This wall closes the left end of a mower's electrical box and lets its fan breathe. Datum: the box's lower front corner, outside; sizes run back and up.

The folded floor and front wall, to which it is fixed, end at 162 mm back. The lid is 2 mm sheet. Its outer face is level at 187 mm up as far as 90 mm back, then slopes to 117 mm up at 164 mm back, and from there drops straight down to the floor's level. The wall must not touch it. Inside sits a 92 mm square fan, centred 80 back and 79 up, with screws on an 82.5 mm square. Its hub is 38 mm across, and its blades turn 3 mm behind the wall. A circuit breaker hangs on two M5 studs, 23 and 91 back, 166 up. Keep fingers and stones out of the fan. Outdoor use, 500 a year.

One flat piece of 2 mm S235 can be the wall, the fan's mount and its grille, so it is laser cut with no bends and welded into the box.

Its top edge follows the lid about 0.5 mm below the lid's inner face, level first and then sloping. That leaves room for paint and for the lid to shut. The rear edge has the same gap: it stops at 161.5 mm back, since at 162 mm, level with the floor's end, it would touch the lid's inner face.

The grille is three rings of slots at 14, 25 and 36 mm radius. The outer two face the fan's blades; the inner one faces its hub and passes little air. Slots 5 mm wide stop a finger, but not its tip: ISO 13857 asks for 10 mm between such a slot and the blades, which turn only 5 mm behind the wall's outer face. So the slots are 4 mm wide, for which 2 mm is enough. Each ring is broken by three bridges of 4 mm, and 7 mm of metal stays between rings. About 1,710 mm2 is open, 1,420 of it in front of the blades; slots 5 mm wide would leave about 1,730 there. Four 5.5 mm holes take the fan's screws. The area above stays whole for the breaker's welded studs. Rain can blow in through the slots.

The model, in FreeCAD:

```python
"""Box end wall left. Drawn from the mower's origin, with x forward and z up: the datum, the box's lower front corner, lies at x = -313, z = 278. y = 0 is the middle of the sheet."""

import math
import FreeCAD as App
import Part
from FreeCAD import Vector

THIN = 2
BOX_X = (-477, -313)
BOX_Z = (278, 465)
LID_SLOPE = (-403, 395)
VENT_X = -393
VENT_Z = 357
VENT_RINGS = (14, 25, 36)
VENT_W = 4  # the widest slot that ISO 13857 allows so near the blades
FAN_HOLES = 82.5
CLEAR = {3: 3.4, 5: 5.5, 6: 6.6, 8: 9, 10: 11}  # ISO 273, medium


def polar(r, degrees):
    return Vector(r * math.cos(math.radians(degrees)), 0, r * math.sin(math.radians(degrees)))


def arc_slot(r, start, end, width):
    """A round-ended slot along a circle about the origin."""
    w = width / 2
    middle = (start + end) / 2
    arcs = [
        Part.Arc(polar(r + w, start), polar(r + w, middle), polar(r + w, end)),
        Part.Arc(polar(r + w, end), polar(r, end) + polar(w, end + 90), polar(r - w, end)),
        Part.Arc(polar(r - w, end), polar(r - w, middle), polar(r - w, start)),
        Part.Arc(polar(r - w, start), polar(r, start) + polar(w, start - 90), polar(r + w, start)),
    ]
    return Part.Face(Part.Wire([arc.toShape() for arc in arcs]))


def box_end_wall():
    gap = THIN + 0.5
    back = -THIN / 2
    sharp = Vector(BOX_X[1], 0, BOX_Z[1] - gap)
    corners = [
        Vector(BOX_X[0] + gap, back, BOX_Z[0]),
        Vector(BOX_X[1], back, BOX_Z[0]),
        Vector(BOX_X[1], back, BOX_Z[1] - gap),
        Vector(LID_SLOPE[0] + 1, back, BOX_Z[1] - gap),
        Vector(BOX_X[0] + gap, back, LID_SLOPE[1] - 1),
    ]
    wall = Part.Face(Part.makePolygon(corners + corners[:1])).extrude(Vector(0, THIN, 0))

    # round every corner but the upper front one
    rounded = [e for e in wall.Edges
               if e.BoundBox.YLength > THIN / 2 and e.CenterOfMass.distanceToPoint(sharp) > 1]
    wall = wall.makeFillet(3, rounded)

    cuts = []
    for r in VENT_RINGS:
        web = math.degrees(VENT_W / r)
        for start in (-30, 90, 210):
            slot = arc_slot(r, start + web, start + 120 - web, VENT_W)
            slot.translate(Vector(VENT_X, back, VENT_Z))
            cuts.append(slot.extrude(Vector(0, THIN, 0)))
    for dx in (-FAN_HOLES / 2, FAN_HOLES / 2):
        for dz in (-FAN_HOLES / 2, FAN_HOLES / 2):
            cuts.append(Part.makeCylinder(CLEAR[5] / 2, THIN, Vector(VENT_X + dx, back, VENT_Z + dz), Vector(0, 1, 0)))
    return wall.cut(cuts)


result = box_end_wall()
Part.show(result)
```
